- Gives two slim fingers of an artificial hand a soft end that grips smooth objects.
- Each finger ends in a flat round face, 11.8 mm across. A hard plastic peg stands on its middle, 6.2 mm in diameter and 8 mm long, with a 0.8 mm chamfer.
- The tip must be flush with the finger's skin at that face and must not come off in use.
- Pinch force is 1 to 3 N. Knocks reach 20 N from any side, and the peg must not be felt through the tip.
- Sweat, rain and daily wiping.
- 10 a year, the same for every wearer. There is little money for tooling.

Grip and knocks both ask for a soft, thick cover, so the tip is solid rubber round the peg. Starting from the 11.8 mm face, the wall beside the peg is 2.8 mm at the base and thins with the taper to 2.4 mm at the peg's end. The tip is 15 mm long, which leaves 6.7 mm of rubber ahead of the bore.

The bore is 6.2 mm wide like the peg, and 8.3 mm deep. The extra 0.3 mm takes surplus glue, so the base still closes on the finger's face.

The outside is a body of revolution that narrows gently from the base and ends in a round crown. It has no left or right and can be glued on at any angle.

Since the size never changes with the wearer, one simple mould of two halves with a core for the bore serves all the hands. The taper helps the cured tip out.

The part in build123d (millimetres):

```python
"""Small soft tip."""

from build123d import *

TIPS = {"Large": (7.3, 17), "Small": (5.9, 15)}  # radius, length
PEG_WALL = 2.8
PEG_L = 8
BASE = (Align.CENTER, Align.CENTER, Align.MIN)
size = "Small"

radius, length = TIPS[size]
crown = 0.84 * radius
with BuildPart() as part:
    with BuildSketch(Plane.XZ):
        with BuildLine():
            Polyline((0, length), (0, 0), (radius, 0))
            Spline((radius, 0), (0.93 * radius, length - crown - 2), (0.66 * radius, length - 0.36 * crown), (0, length), tangents=((-0.04, 1), (-1, 0)))
        make_face()
    revolve(axis=Axis.Z)
    Cylinder(radius - PEG_WALL, PEG_L + 0.3, align=BASE, mode=Mode.SUBTRACT)

result = part.part
```
